A fan motor's winding is joined to its circuit board by two of these, so a million are needed a year. Taking the board's underside as zero, the board is 0.8 mm thick with a 0.8 mm hole. A plastic post on the stator begins 2.0 mm up and offers 2.4 mm of depth to anchor the part. A 0.25 mm copper wire is soldered on between post and board. About 4 mm is free below the board. It carries up to 1.5 A, must not pull out of the plastic while the wire is wound on, and is soldered at both places.

Soldering and a firm anchor matter more here than strength. C260 brass wire can be headed cold, and a tin coat takes the solder.

The wire is 0.6 mm in diameter, which leaves 0.1 mm all round in the board's hole for solder. At 1.5 A it carries 1.5 / 0.283 = 5.3 A/mm², which is modest for so short a length.

The pin is 5 mm long: 2 mm in the plastic, 1.2 mm bare for the winding's end, 0.8 mm in the board and 1 mm beyond for the solder fillet. A head 0.9 mm across and 0.3 mm high sits at the moulded end, so that plastic closes under it and the pin can't be drawn out. The other end has a 0.1 mm chamfer to find its hole.

CAD program (CadQuery, mm):

```python
"""Terminal pin."""

from math import cos, radians, sin
import cadquery as cq

STACK_Z = 11.8
POST_R = 7.9
PIN_AT = (-28, 112)
PIN_D, PIN_L, PIN_POINT, PIN_HEAD_D, PIN_HEAD_H, PIN_GRIP, SOCKET_Z = 0.6, 5, 0.1, 0.9, 0.3, 2, 8.8
PIN_Z = SOCKET_Z + PIN_GRIP - PIN_L


def polar(r, angle, z=0):
    return r * cos(radians(angle)), r * sin(radians(angle)), z


def make_pin():
    return (
        cq.Workplane("XY")
        .circle(PIN_D / 2)
        .extrude(PIN_L)
        .faces("<Z")
        .edges()
        .chamfer(PIN_POINT)
        .faces(">Z")
        .workplane()
        .circle(PIN_HEAD_D / 2)
        .extrude(-PIN_HEAD_H)
    )


def terminal_pins():
    """Both pins, as they stand in the posts of the stator's lower insulator.

    Here z = 0 is the underside of the stator's iron, 5 mm above the board's underside.
    """
    return [make_pin().translate(polar(POST_R, a, PIN_Z - STACK_Z)) for a in PIN_AT]


result = terminal_pins()[0]
```
